When our pool robot follows a wall, this wheel is what touches the tile or vinyl. There are two on each robot, 40,000 a year.

It turns about a vertical 5 mm stainless shoulder, 7.6 mm long between a 9 mm screw head below and a flat boss above. Measured from that axis, the fairing around it reaches 16 mm outboard, and the wheel must stand at least 3 mm proud of it. Forward, the fairing leaves a radius of 20.6 mm; inboard there are 26 mm.

The wall brings up to 20 N in a glancing touch, at 10 m/min. The wheel runs wet, in chlorinated or salt water with some grit, and nobody will ever grease it. It mustn't mark the wall.

Running wet on stainless steel without grease points to acetal, which takes up little water and slides well. The wheel is injection moulded.

The diameter is 40 mm: 4 mm proud of the fairing, with 0.6 mm left forward. A height of 7 mm on the 7.6 mm shoulder gives 0.6 mm of end play. The bore is 5.2 mm, so fine grit can wash through. Pressure on the pin is 20 / (5 x 7) = 0.6 MPa.

The tread is crowned by 1 mm, from 38 mm at the faces to 40 mm at half height. No edge meets the wall, and the mould can part at the crown, where both halves release.

A solid disc would sink and cool slowly, so six spokes of 1.6 mm join a 9.6 mm hub to a rim that is 1.9 mm thick at its faces.

The model, in FreeCAD:

```python
"""Side roller."""

import math
import FreeCAD as App
import Part
from FreeCAD import Vector

BOSS_DRAFT = 0.6
SIDE_ROLLER_D = 40
ROLLER_PIN_D = 5
ROLLER_HUB = 7
ROLLER_SPOKES = 6


def roller_pockets(d, axle, height, draft):
    """The windows between a roller's spokes, narrowing downwards by the draft."""
    inset = height * math.tan(math.radians(draft))
    outer = d / 2 - 1.9
    inner = axle / 2 + 2.3
    ring = Part.makeCone(outer - inset, outer, height).cut(
        Part.makeCone(inner + inset, inner, height))

    # each bar runs right across and makes two opposite spokes
    profile = Part.makePolygon([
        Vector(-d / 2, -0.8 - inset, 0),
        Vector(-d / 2, 0.8 + inset, 0),
        Vector(-d / 2, 0.8, height),
        Vector(-d / 2, -0.8, height),
        Vector(-d / 2, -0.8 - inset, 0),
    ])
    bar = Part.Face(profile).extrude(Vector(d, 0, 0))
    bars = [bar.rotated(Vector(0, 0, 0), Vector(0, 0, 1), k * 360 / ROLLER_SPOKES)
            for k in range(ROLLER_SPOKES // 2)]
    return ring.cut(bars)


def roller_tyre(d, height, crown):
    """A crowned drum, widest at half height."""
    rim = d / 2 - crown
    sides = Part.makePolygon([
        Vector(rim, 0, 0),
        Vector(0, 0, 0),
        Vector(0, 0, height),
        Vector(rim, 0, height),
    ])
    tread = Part.Arc(Vector(rim, 0, height), Vector(d / 2, 0, height / 2), Vector(rim, 0, 0)).toShape()
    profile = Part.Face(Part.Wire(sides.Edges + [tread]))
    return profile.revolve(Vector(0, 0, 0), Vector(0, 0, 1), 360)


d = SIDE_ROLLER_D
height = ROLLER_HUB
axle = ROLLER_PIN_D
crown = 1

wheel = roller_tyre(d, height, crown)
wheel = wheel.cut(roller_pockets(d - 2 * crown, axle, height, BOSS_DRAFT))
wheel = wheel.cut(Part.makeCylinder((axle + 0.2) / 2, height))

result = wheel
Part.show(result)
```
